We need the outer cover for the left half of a small car's gearbox. It also hangs the gearbox from the deck. Datum: the axle's centre in the car's middle plane; x rearward, y up, z outward, in mm.

It meets the gear case at z = 13. That rim spans x −14 to 52.5 and y −14 to 11, with 2 mm screws at (−10.9, −10.9), (26.5, −10.9) and (21, 7.9), and a 2.1 hole at (49.4, 7.9).

Inside are:
- a turning 3 mm axle at (0, 0), its 5 mm collar ending at z = 19.3, with a gear 18.3 across from z = 13.3 to 16.3
- a fixed 2 mm pin at (12, 0), ending at z = 20.9, its last gear at z = 16.2
- a motor at (39.4, −1.5), 20.1 across and 15.1 over flats, ending at z = 36, with a 6.1 rear boss and terminals 13.2 apart

The deck's underside is at y = 11, with an M3 bolt at x = 6, z = 26.5. The wheel's hub starts at z = 50. The axle presses sideways with 49 N and pulls outward with 100 N. Two 1.3 mm motor leads need strain relief. The gears should show from the front. Yearly need: 10,000.

One ABS moulding does four jobs: bearing, motor holder, hanger and lid.

The axle runs in a 3.1 mm bore, 4 mm long, through the 2 mm floor and a boss. The 49 N gives about 4 MPa. The collar bears on some 9 mm² round the bore, so a 100 N pull gives 11 MPa, well under ABS's 40.

A hollow boss reaches in to z = 16.4. It stops the last gear with 0.2 mm of play and traps the pin.

The motor sits in a cup with 1.2 mm walls and 0.2 mm of end play. Openings in its end pass the rear boss and terminals. A fork on the cup, 1.2 mm wide, pinches the 1.3 mm leads.

The deck bolt goes through a 2 mm ear, with a gusset on each side of the bolt's head. Screw heads sink into recesses 4 mm across, and a peg locates the rear end. The front wall has a window onto the gears.

The model, in build123d:

```python
"""Left cover."""

from math import cos, radians, sin, tan
from build123d import *

UP = (Align.CENTER, Align.CENTER, Align.MIN)
DOWN = (Align.CENTER, Align.CENTER, Align.MAX)
DRAFT = 0.6  # degrees, on the deep walls and bores of the mouldings
M3_HOLE = 3.2
WHEEL_R = 32.5
AXLE_Z = WHEEL_R
AXLE_BORE = 3.1
DECK_Z = 43.5
CASE_FRONT, CASE_REAR, CASE_LOW, CASE_TOP = -14, 52.5, -14, DECK_Z - AXLE_Z
CASE_SEAM, CASE_HALF, CASE_WALL, CASE_CORNER = 13, 21.5, 1.2, 2.2
COVER_FLOOR = 2
COVER_REAR, COVER_BOSS_END = 30.6, 23.5
WINDOW_LOW = -7.5
WINDOW_HIGH = 6.5
WINDOW_TO = 19.2
EAR_X, EAR_Y, EAR_R, EAR_T = 26.5, 6, 4, 2
GUSSET_X, GUSSET_T, GUSSET_L = 3.5, 1, 4
AXLE_BOSS_D, PIN_PAD_D = 6.4, 9
SCREW_INSET = 3.1
SCREW_BOSS_D = 3.8
SCREW_SEAT = 19.5
SCREW_HOLE = 2.2
CASE_SCREWS = [(CASE_FRONT + SCREW_INSET, CASE_LOW + SCREW_INSET), (26.5, CASE_LOW + SCREW_INSET), (21, CASE_TOP - SCREW_INSET)]
PEG, PEG_D = (CASE_REAR - SCREW_INSET, CASE_TOP - SCREW_INSET), 2  # clocks the cover
SEAT_FLOOR = 0.9  # the height at which the fixed pin starts, in the gear case
PIN_BORE = 2.1
GEAR_PIN_L = 20
MODULE = 0.5
SHIFT = 0.3
MOTOR_TEETH, IDLER_TEETH, WHEEL_TEETH, PINION_TEETH = 9, 33, 35, 13
GEAR_L = 6
GEAR_PLAY = 0.2
GEAR_START = 4
PIN_Y = MODULE * (WHEEL_TEETH + PINION_TEETH) / 2
IDLER_Y = PIN_Y + MODULE * ((WHEEL_TEETH + IDLER_TEETH) / 2 - SHIFT)
MOTOR_REACH, MOTOR_DIP = MODULE * ((IDLER_TEETH + MOTOR_TEETH) / 2 + SHIFT), -8  # the motor lies this many degrees under the gear line
MOTOR_AT = (IDLER_Y + MOTOR_REACH * cos(radians(MOTOR_DIP)), MOTOR_REACH * sin(radians(MOTOR_DIP)))
MOTOR_D = 20.1
MOTOR_FLATS = 15.1
MOTOR_L = 25
MOTOR_BOSS_D = 6.1
MOTOR_TAB_X = 6.6
MOTOR_Z = CASE_SEAM - 2
CUP_PLAY, CUP_END = 0.8, MOTOR_Z + MOTOR_L + 0.2
CUP_TOP = CUP_END + CASE_WALL
CLIP_Y, CLIP_SLOT, CLIP_H = -7.4, 1.2, 3.2  # a fork on the cup pinches both leads


def case_outline(front, rear, inset=0.0):
    with BuildSketch(Plane.XY.offset(CASE_SEAM)) as outline:
        with Locations(((front + rear) / 2, (CASE_LOW + CASE_TOP) / 2)):
            RectangleRounded(rear - front - 2 * inset, CASE_TOP - CASE_LOW - 2 * inset, CASE_CORNER - inset)
    return outline.sketch


def wall_bosses(spots, d, z):
    """Round bosses that run out into the nearest wall or corner of the case."""
    with BuildSketch(Plane.XY.offset(z)) as bosses:
        for x, y in spots:
            out = -1 if x < CASE_FRONT + d else 1 if x > CASE_REAR - d else 0
            with Locations((x + out * d / 2, y + (d if y > 0 else -d) / 2)):
                if out:
                    RectangleRounded(2 * d, 2 * d, d / 2)
                else:
                    SlotOverall(2 * d, d, rotation=90)
    return bosses.sketch


def gear_window(end):
    """The opening in the front wall, from the seam to the height end."""
    lean = abs(end - CASE_SEAM) * tan(radians(2 * DRAFT))
    with BuildSketch(Plane.YZ.offset(CASE_FRONT - 1)) as window:
        with BuildLine():
            Polyline((WINDOW_LOW, CASE_SEAM), (WINDOW_HIGH, CASE_SEAM), (WINDOW_HIGH - lean, end), (WINDOW_LOW + lean, end), close=True)
        make_face()
    return window.sketch


def motor_outline(grow, z=0.0, at=(0, 0)):
    with BuildSketch(Plane.XY.offset(z)) as outline:
        with Locations(at):
            Circle((MOTOR_D + grow) / 2)
            Rectangle(2 * MOTOR_D, MOTOR_FLATS + grow, mode=Mode.INTERSECT)
    return outline.sketch


inside = CASE_HALF - COVER_FLOOR
room_rear = MOTOR_AT[0] - (MOTOR_D + CUP_PLAY) / 2
with BuildPart() as room:
    extrude(case_outline(CASE_FRONT, room_rear, CASE_WALL), inside - CASE_SEAM, taper=DRAFT)
    extrude(wall_bosses(CASE_SCREWS, SCREW_BOSS_D + 0.4, inside), CASE_SEAM - inside, taper=DRAFT, mode=Mode.SUBTRACT)
    extrude(wall_bosses(CASE_SCREWS, 2 * SCREW_INSET, inside), SCREW_SEAT - CASE_WALL - inside, taper=DRAFT, mode=Mode.SUBTRACT)
with BuildPart() as ear:  # it is bolted to the deck
    with BuildSketch(Plane.XZ.offset(-CASE_TOP)):
        with BuildLine():
            Polyline((EAR_Y - EAR_R, EAR_X), (EAR_Y - EAR_R - 1, CASE_SEAM), (EAR_Y + EAR_R + 1, CASE_SEAM), (EAR_Y + EAR_R, EAR_X))
            RadiusArc((EAR_Y - EAR_R, EAR_X), (EAR_Y + EAR_R, EAR_X), EAR_R + 0.01)
        make_face()
        with Locations((EAR_Y, EAR_X)):
            Circle(M3_HOLE / 2, mode=Mode.SUBTRACT)
    extrude(amount=EAR_T + 0.5, dir=(0, -1, 0))
    split(bisect_by=Plane((0, CASE_TOP - EAR_T, EAR_X), z_dir=(0, 1, -tan(radians(DRAFT)))))
with BuildPart() as gussets:  # one on each side of the bolt's head
    with BuildSketch(Plane.XY.offset(CASE_HALF)):
        with Locations((EAR_Y, CASE_TOP - EAR_T / 2)):
            with GridLocations(2 * GUSSET_X, 1, 2, 1):
                Rectangle(GUSSET_T, GUSSET_L + EAR_T / 2, align=(Align.CENTER, Align.MAX))
    extrude(amount=GUSSET_L + EAR_T / 4, taper=DRAFT)
    split(bisect_by=Plane((0, CASE_TOP - EAR_T - GUSSET_L, CASE_HALF), z_dir=(0, 1, -1)))
with BuildPart() as cover:
    extrude(case_outline(CASE_FRONT, COVER_REAR), CASE_HALF - CASE_SEAM, taper=DRAFT)
    extrude(case_outline(PIN_Y, CASE_REAR), CASE_WALL, taper=DRAFT)
    extrude(motor_outline(CUP_PLAY + 2 * CASE_WALL, CASE_SEAM, MOTOR_AT), CUP_TOP - CASE_SEAM, taper=DRAFT)
    add([ear.part, gussets.part])
    add(room.part, mode=Mode.SUBTRACT)
    extrude(motor_outline(CUP_PLAY, CASE_SEAM, MOTOR_AT), CUP_END - CASE_SEAM, taper=DRAFT, mode=Mode.SUBTRACT)
    chamfer(cover.faces().sort_by(Axis.Z)[0].inner_wires().sort_by(Axis.X)[-1].edges(), 0.4)
    extrude(gear_window(WINDOW_TO), 2 * CASE_WALL + 1, dir=(1, 0, 0), mode=Mode.SUBTRACT)
    with BuildSketch(Plane.XY.offset(CASE_HALF)):  # axle bearing, and the pad over the gear pin
        Circle(AXLE_BOSS_D / 2)
        with Locations((PIN_Y, 0)):
            Circle(PIN_PAD_D / 2)
    extrude(amount=COVER_BOSS_END - CASE_HALF)
    fillet(cover.edges().filter_by_position(Axis.Z, COVER_BOSS_END - 0.01, COVER_BOSS_END + 0.01).filter_by(GeomType.CIRCLE), 0.4)
    with Locations((PIN_Y, -2, COVER_BOSS_END)):
        Cylinder(1.7, 0.3, align=DOWN, mode=Mode.SUBTRACT)
    pin_boss, pad_floor = GEAR_START + 2 * (GEAR_L + GEAR_PLAY), COVER_BOSS_END - CASE_WALL - 0.3
    with Locations((PIN_Y, 0, inside)):
        Cone(PIN_PAD_D / 2 - CASE_WALL + 0.1, PIN_PAD_D / 2 - CASE_WALL, pad_floor - inside, align=UP, mode=Mode.SUBTRACT)
    with Locations((PIN_Y, 0, pin_boss)):
        Cone(2.1, 2.2, pad_floor - pin_boss, align=UP)
    with Locations(Location((PIN_Y, 0, pin_boss), (180, 0, 0))):
        CounterSinkHole(PIN_BORE / 2, PIN_BORE / 2 + 0.3, SEAT_FLOOR + GEAR_PIN_L + GEAR_PLAY - pin_boss, 90)
    with Locations(Location((0, 0, inside), (180, 0, 0))):
        CounterSinkHole(AXLE_BORE / 2, AXLE_BORE / 2 + 0.3, COVER_BOSS_END - inside, 90)
    with Locations(*[(x, y, CASE_HALF) for x, y in CASE_SCREWS]):
        Cone(2, 2.05, CASE_HALF - SCREW_SEAT, align=DOWN, mode=Mode.SUBTRACT)
    with Locations(*[(x, y, CASE_SEAM) for x, y in CASE_SCREWS]):
        Cone(SCREW_HOLE / 2 + 0.08, SCREW_HOLE / 2, SCREW_SEAT - CASE_SEAM, align=UP, mode=Mode.SUBTRACT)
    with Locations((*PEG, CASE_SEAM)):
        Cone(PEG_D / 2 - 0.1, PEG_D / 2, 2, align=DOWN)
    with BuildSketch(Plane.XY.offset(CUP_END)):  # the motor's rear bearing and terminals come through
        with Locations(MOTOR_AT):
            Circle(MOTOR_BOSS_D / 2 + 0.1)
            with GridLocations(2 * MOTOR_TAB_X, 1, 2, 1):
                SlotOverall(4, 2, rotation=90)
    extrude(amount=CASE_WALL, mode=Mode.SUBTRACT)
    with BuildSketch(Plane.XY.offset(CUP_TOP)):
        with Locations((MOTOR_AT[0], MOTOR_AT[1] + CLIP_Y)):
            with GridLocations(CLIP_SLOT + CASE_WALL, 1, 2, 1):
                Rectangle(CASE_WALL, 2 * CASE_WALL)
    extrude(amount=CLIP_H, taper=DRAFT)

result = cover.part
```
